- Joins a needle and a venturi cartridge in one air passage behind a controller's front panel. Air at up to 7 bar; 3,000 a year.
- Datum: the face that bears, through a 1 mm toothed washer, on the 1 mm panel; depths run back. The panel has a 12.3 mm D hole, 11.3 mm over its flat, and an M12×1 nut 3 mm thick.
- Needle: M7×0.5 thread from 2 mm ahead to 6.5 mm deep when shut; 7.6 mm collar at 8 mm; 7.9 mm land at 14 to 21 mm with an O-ring of 8.5 mm outside diameter at 18.5 mm. It moves 4 mm forward and must stop there.
- Cartridge: nose at 30 mm, 8.9 mm land, O-ring of 9.5 mm outside diameter at 32.5 mm, suction hole at 42 mm, M12×1 thread from 48.5 to 58 mm, 16 mm sealing ring behind.
- Two M5 elbows with 4 mm studs, for supply and suction.
- A regulator stands 11 mm to one side of the axis, the side away from the D hole's flat.

Everything inside must be in line, so all the bores are cut from the rear in one chucking, in C360 brass hexagon bar. The block is 58 mm long behind its shoulder, which puts the cartridge's nose at its 30 mm.

The needle also enters from behind. Its bore ends 4 mm deep, where the collar meets it after 4 mm of travel, so the needle cannot come out at the front. The 8 mm seal bore opens to 9 mm before the supply port, and the 9 mm bore to 10 mm before the suction port. Each O-ring therefore passes its port without touching the port's edge.

A 19 mm hexagon leaves 4.5 mm of wall at the suction port for the 4 mm stud; 17 mm would leave 3.5 mm and let the stud into the chamber. It also stays 1.5 mm clear of the regulator. The ports are on the opposite flat, 16 mm apart. The M12 neck has a flat that keys it in the panel against the knob's torque.

The model, in OpenSCAD:

```openscad
// Vacuum block. Needle and venturi go in from the rear, so the bore's end keeps the needle in; the suction port meets the venturi's cross hole.

$fn = 96;

BLOCK_AF = 19;
BLOCK_L = 58;
SHOULDER_D = 16;
SHOULDER_L = 20;
// M12x1; its flat keys it in the panel's D hole
NECK_D = 12;
NECK_L = 6;
NECK_FLAT = 11;
FINE_PITCH = 1;
THREAD_H = 0.7;
SEAL_BORE = 8;
REAMING = 0.2;
BORE_END = 4;
REAMED_TO = 9;
SEAL_TO = 22;
// each O-ring passes the ports in a wider bore
JET_BORE = 9;
JET_BORE_TO = 35.5;
CHAMBER_D = 10;
CHAMBER_TO = 44.5;
BORE_LEAD = 1;
PORT_D = 5;
SUPPLY_PORT = 26;
SUCTION_PORT = 42;
NEEDLE_D = 7;
VENTURI_D = 12;
VENTURI_TAPPED = 11;
MOUTH_D = 12.4;
// [diameter, depth]
BORE = [
    [MOUTH_D, BLOCK_L],
    [VENTURI_D - FINE_PITCH, BLOCK_L - THREAD_H],
    [VENTURI_D - FINE_PITCH, CHAMBER_TO + BORE_LEAD],
    [CHAMBER_D, CHAMBER_TO],
    [CHAMBER_D, JET_BORE_TO + BORE_LEAD],
    [JET_BORE, JET_BORE_TO],
    [JET_BORE, SEAL_TO + BORE_LEAD],
    [SEAL_BORE, SEAL_TO]
];

neck = NECK_D / 2;
shoulder = SHOULDER_D / 2;
eps = 0.01;

module body() {
    translate([0, 0, -BLOCK_L])
        linear_extrude(BLOCK_L - SHOULDER_L)
            rotate(30)
                circle(r = BLOCK_AF / 2 / cos(30), $fn = 6);
    rotate_extrude()
        polygon([
            [0, -SHOULDER_L - eps],
            [shoulder, -SHOULDER_L - eps],
            [shoulder, 0],
            [neck, 0],
            [neck, NECK_L - THREAD_H],
            [neck - THREAD_H, NECK_L],
            [0, NECK_L]
        ]);
}

module stepped_bore() {
    rotate_extrude()
        polygon(concat(
            [[0, -BLOCK_L - eps], [MOUTH_D / 2, -BLOCK_L - eps]],
            [for (b = BORE) [b[0] / 2, -b[1]]],
            [[SEAL_BORE / 2, -REAMED_TO], [0, -REAMED_TO]]
        ));
}

// hole from the rear face
module rear_hole(d, depth) {
    translate([0, 0, -BLOCK_L - eps])
        cylinder(d = d, h = depth + eps);
}

difference() {
    body();
    stepped_bore();
    rear_hole(VENTURI_D, VENTURI_TAPPED);
    rear_hole(SEAL_BORE - REAMING, BLOCK_L - BORE_END);
    rear_hole(NEEDLE_D, BLOCK_L + NECK_L + eps);
    translate([NECK_FLAT - NECK_D / 2, -NECK_D / 2, 0])
        cube([NECK_D, NECK_D, NECK_L + eps]);
    for (depth = [SUPPLY_PORT, SUCTION_PORT])
        translate([0, 0, -depth])
            rotate([90, 0, 90])
                cylinder(d = PORT_D, h = BLOCK_AF);
}
```
